In the tower of a waffle machine, this part holds the rear bearing, the end stop and the level catches of a head that turns by 180°; 3,000 a year, dry and warm. The datum is the shaft's axis at the sheet-metal mounting face, which has M5 screws at x ±15, z ±15. It takes a flanged bush, 23 mm outside and 10 mm long, for a 19.8 mm shaft that must be free to tilt 1°, and a 6 mm spring pin at 25 mm radius, 110° from +x, loaded sideways with 240 N at 28.5 mm behind the face. A disc on the shaft starts 27 mm behind the face; two 6 mm balls at x ±19.5 press on it through springs 5.8 mm in diameter and 14.6 mm long, each backed by an M8 × 8 set screw that must be reached from the front.

Every feature runs parallel to the shaft, so I turn the part to 60 mm diameter and drill it from its ends. Aluminium 6061-T6 cuts quickly and has enough depth here for sound threads.

The length follows from the catches. Set screw, spring and seated ball take up the 27 mm to the disc, so a length of 26 mm leaves 1 mm of running gap. The 6.2 mm ball pockets go right through and are threaded M8 at the front, so balls and springs can be fitted or changed with the disc in place.

The 23 mm bore also runs right through, but only its first 10 mm hold the bush. Behind that the shaft has 1.6 mm of room all round and can tilt.

The stop pin is pressed into a 6 mm through hole. Its load acts only 2.5 mm behind the rear face, so the pin hardly bends. Four M5 threads, 12.5 mm deep, take the mounting screws.

The model, in FreeCAD:

```python
"""Bearing housing. The origin is the brief's datum; z runs to the rear along the shaft, and y is the brief's z."""

from math import cos, radians, sin

import FreeCAD as App
import Part
from FreeCAD import Vector

M5_TAP = (5, 4.2, 12.5, 14.5)
M8_TAP = (8, 6.8, 10, 12.5)
BUSH_D = 23
HOUSING_D, HOUSING_L, HOUSING_SCREWS = 60, 26, [(x, y) for x in (15, -15) for y in (15, -15)]
STOP_R = 25
STOP_ANGLE = 110
STOP_D = 6
STOP_AT = (STOP_R * cos(radians(STOP_ANGLE)), STOP_R * sin(radians(STOP_ANGLE)))
BALL_R = 19.5
POCKET_D = 6.2


def tapped(size, drill, tap_depth, depth):
    """A tapped hole that goes up from z = 0."""
    thread = Part.makeCylinder(size / 2, tap_depth + 1, Vector(0, 0, -1))
    pilot = Part.makeCylinder(drill / 2, depth)
    tip = Part.makeCone(drill / 2, 0, 0.3 * drill, Vector(0, 0, depth))
    return thread.fuse(pilot).fuse(tip)


m5_hole = tapped(*M5_TAP)
m8_hole = tapped(*M8_TAP)
balls = [(-BALL_R, 0), (BALL_R, 0)]

result = Part.makeCylinder(HOUSING_D / 2, HOUSING_L).cut(Part.makeCylinder(BUSH_D / 2, HOUSING_L))
result = result.makeChamfer(0.5, [e for e in result.Edges if isinstance(e.Curve, Part.Circle)])

for x, y in HOUSING_SCREWS:
    result = result.cut(m5_hole.translated(Vector(x, y, 0)))

# balls and springs go in from the front, behind their screws
for x, y in balls:
    result = result.cut(Part.makeCylinder(POCKET_D / 2, HOUSING_L, Vector(x, y, 0)))
    result = result.cut(m8_hole.translated(Vector(x, y, 0)))

result = result.cut(Part.makeCylinder(STOP_D / 2, HOUSING_L, Vector(*STOP_AT, 0)))

Part.show(result)
```
